Inside a dry pressure tube with an anodised 203.2 mm bore, a sheet-metal chassis with boards and batteries, 19 kg in all, is slid in from one end over more than a metre; three of these carry it. The chassis is a channel 160 mm wide with 16 mm lips turned up and 4 mm outer bends; its underside lies 6 mm below the tube's axis, and M4 screws come down through it 66 mm to either side. The piece must also hold a leak probe, 12 × 22 × 4 mm, by an M3 screw 84 mm below the axis, and must not dam up water that leaks in. Fifteen a year.

Sliding 19 kg along an anodised bore calls for a plastic that won't scratch it. Acetal does that, holds threads and mills cleanly from 10 mm plate.

The outline is a circle of 100.8 mm radius set 0.7 mm low, so it rests within 0.1 mm of the bore's floor and has about 1.1 mm free at the top of its curve. It is cut off 45 mm above the axis, which leaves two arms beside the chassis. The channel lies in a 162 mm recess with 4.4 mm corners that clear its bends.

The M4 threads run 12 mm deep from the recess's floor, outside a 100 × 44 mm window in the plate. Below the window the M3 hole takes the probe. A notch of 5 mm radius at the lowest point lets leaked water pass to the probe. All three pieces are cut alike, though only two carry one.

CAD program (build123d, mm):

```python
"""Cradle. Slides on the floor of the tube's bore, which is left as drawn, and carries the chassis."""

import math
from build123d import *

TUBE_BORE = 203.2
CHASSIS_Z = -6
CHASSIS_W = 160
CRADLE_T = 10
CRADLE_SCREW_Y = 66
CRADLE_PLAY = 0.8
LEAK_SCREW_Z = -84
LIMBER_R = 5


def tan(a):
    return math.tan(math.radians(a))


def seat(origin, up):
    """A place whose z points up from a face."""
    return Plane(origin, z_dir=up).location


COARSE = {3: 0.5, 4: 0.7, 5: 0.8, 6: 1, 8: 1.25, 12: 1.75}
Y = Vector(0, 1, 0)
Z = Vector(0, 0, 1)


def bore(at, along, d, depth, **more):
    """A drilled hole, depth to its full diameter. more: sink (countersink's diameter), flat (no point), ream, through."""
    return {"at": Vector(at), "along": Vector(along).normalized(), "d": d, "depth": depth, **more}


def tapped(at, along, size, depth, pitch=None, through=False):
    """A threaded hole. A blind one is drilled three pitches deeper than its thread."""
    pitch = pitch or COARSE[size]
    return bore(at, along, round((size - pitch) * 20) / 20, depth + (0 if through else 3 * pitch), tap=size, pitch=pitch, thread=depth, through=through)


def drills(holes):
    """What the holes take away."""
    cutters = []
    for h in holes:
        r, over = h["d"] / 2, 2 if h.get("through") else 0
        mouth = h.get("tap", h["d"]) / 2
        sink = h.get("sink", 0) / 2
        side = [(sink, -over), (sink, 0), (mouth, sink - mouth)][not over:] if sink else [(mouth, -over)]
        if "tap" in h:
            side += [(mouth, h["thread"] + over)] + [(r, h["thread"]), (r, h["depth"])] * (not over)
        else:
            side += [(r, h["depth"] + over)]
        tip = h["depth"] + (over or (0 if h.get("flat") else r / tan(59)))
        section = Face(Wire.make_polygon([(u, 0, v) for u, v in [(0, -over), *side, (0, tip)]]))
        cutters.append(seat(h["at"], h["along"]) * Solid.revolve(section, 360, Axis.Z))
    return cutters


CRADLE_HOLES = [*(tapped((side * CRADLE_SCREW_Y, CHASSIS_Z, 0), -Y, 4, 12) for side in (-1, 1)), tapped((0, LEAK_SCREW_Z, CRADLE_T / 2), -Z, 3, CRADLE_T, through=True)]

with BuildPart() as cradle:
    with BuildSketch():
        with Locations((0, 0.1 - CRADLE_PLAY)):
            Circle(TUBE_BORE / 2 - CRADLE_PLAY)
        with Locations((0, CHASSIS_Z + 60)):
            RectangleRounded(CHASSIS_W + 2, 120, 4.4, mode=Mode.SUBTRACT)
        with Locations((0, 45)):
            Rectangle(TUBE_BORE, TUBE_BORE, align=(Align.CENTER, Align.MIN), mode=Mode.SUBTRACT)
        with Locations((0, -50)):
            SlotOverall(100, 44, mode=Mode.SUBTRACT)
        with Locations((0, -TUBE_BORE / 2)):
            Circle(LIMBER_R, mode=Mode.SUBTRACT)
    extrude(amount=CRADLE_T / 2, both=True)
    add(drills(CRADLE_HOLES), mode=Mode.SUBTRACT)

result = cradle.part
```
